Turning a cabinet's cam by 90° with up to 25 N m is the job of this shaft, which passes through the door from a folding lever, 20,000 a year. With the door's outside face as zero and the front positive, it runs in a greased 14 mm bore from +5 to -10.5, inside a 38 mm well, and must seal there with an 11 x 1.5 O-ring; the lever's cheeks are 20.9 apart, with a 5 mm hinge pin at +16.5 and a ceiling at about +23, and a spring 11 mm across and 10.2 long sits round the pin, one leg needing a rest 8 mm behind it. Behind the bore follow a 2.5 mm stop washer with an 11.1 mm square hole, a 1 mm shim and a circlip for 11 mm shafts, then a 4 mm cam with an 8 mm square hole, front face at -18, a 2 mm washer and an M8 lock nut 9.2 high.

The cam's hole limits the section to an 8 mm square. At 25 N m that sees 25,000 / (0.208 x 7.95³) = 239 MPa in shear, 414 MPa equivalent, too much for brass. I use 42CrMo4 bar, bought quenched and tempered, then turned, milled and zinc plated.

- **Head:** a 20 x 11 mm tang with a 10.5 mm slot for the spring. The two 4.75 mm ears have 4.99 mm holes that grip the pin.
- **Flange:** 24 mm across and 3.5 thick, it bears on the front of the bore, and its face gives the spring its rest.
- **Journal:** 13.92 mm, with an 11.6 mm groove that squeezes the O-ring from 1.5 to 1.2 mm.
- **Squares:** 11 mm for the stop washer; 7.95 mm for the cam, leaving room for plating. The cam square is 3 mm long, so the nut clamps the 4 mm cam and not the shaft's shoulder.
- **Thread:** M8 to -34.5, just past the nut.

The part in CadQuery (millimetres):

```python
"""Shaft."""

import cadquery as cq

WELL_Z = 5
HUB_Z = -10.5
BORE_D = 14
STOP_H = 2.5
END_PLAY = 0.3
PIN_D = 5
PIN_Z = 16.5
SLEEVE_L = 10
FLANGE_D, FLANGE_Z, TANG_W, TANG_T, TANG_Z, TANG_CHAMFER, PIN_FIT = 24, 8.5, 20, 11, 21.3, 3, 0.01
FORK_W = SLEEVE_L + 0.5  # slot in the tang for the lift spring
JOURNAL_D, ORING_Z, ORING_GROOVE_D, ORING_GROOVE_W = BORE_D - 0.08, -3, 11.6, 2  # runs in grease
DRIVE_AF = 11
NECK_D = 11 - 0.05
CLIP_GROOVE_D = 10.5
CLIP_GROOVE_W = 1.1
THRUST_T = 1
DRIVE_Z = HUB_Z - END_PLAY - STOP_H
CLIP_Z = DRIVE_Z - THRUST_T
CAM_AF, CAM_Z = 8 - 0.05, -18  # for a cam 4 thick, which the nut clamps
THREAD_D, END_Z, END_CHAMFER = 8, -34.5, 0.9
WASHER_Z = -21


def shaft_profile():
    """Radius and Z of the turned shaft, from its threaded end to its head."""
    steps = [(THREAD_D, WASHER_Z), (NECK_D, CLIP_Z - CLIP_GROOVE_W), (CLIP_GROOVE_D, CLIP_Z), (NECK_D, DRIVE_Z)]
    steps += [(JOURNAL_D, ORING_Z - ORING_GROOVE_W / 2), (ORING_GROOVE_D, ORING_Z + ORING_GROOVE_W / 2), (JOURNAL_D, WELL_Z), (FLANGE_D, TANG_Z)]
    points, z0 = [(THREAD_D / 2 - END_CHAMFER, END_Z)], END_Z + END_CHAMFER
    for d, z1 in steps:
        points, z0 = points + [(d / 2, z0), (d / 2, z1)], z1
    return points


shaft = (
    cq.Workplane("XZ")
    .polyline([(0, END_Z), *shaft_profile(), (0, TANG_Z)])
    .close()
    .revolve(360, (0, 0), (0, 1))
)

# squares for the cam and the stop washer, and the tang between the lever's cheeks
for size, z0, z1 in (((CAM_AF, CAM_AF), WASHER_Z, CAM_Z), ((DRIVE_AF, DRIVE_AF), DRIVE_Z, HUB_Z), ((TANG_W, TANG_T), FLANGE_Z, TANG_Z)):
    shaft = shaft.cut(cq.Workplane(origin=(0, 0, z0)).circle(FLANGE_D).rect(*size).extrude(z1 - z0))
shaft = shaft.edges("|X and >Z").chamfer(TANG_CHAMFER)

fork = cq.Workplane(origin=(0, 0, FLANGE_Z)).box(FORK_W, TANG_T, TANG_Z, centered=(True, True, False))
pin_hole = cq.Workplane("YZ", origin=(0, 0, PIN_Z)).circle((PIN_D - PIN_FIT) / 2).extrude(TANG_W, both=True)

result = shaft.cut(fork).cut(pin_hole)
```
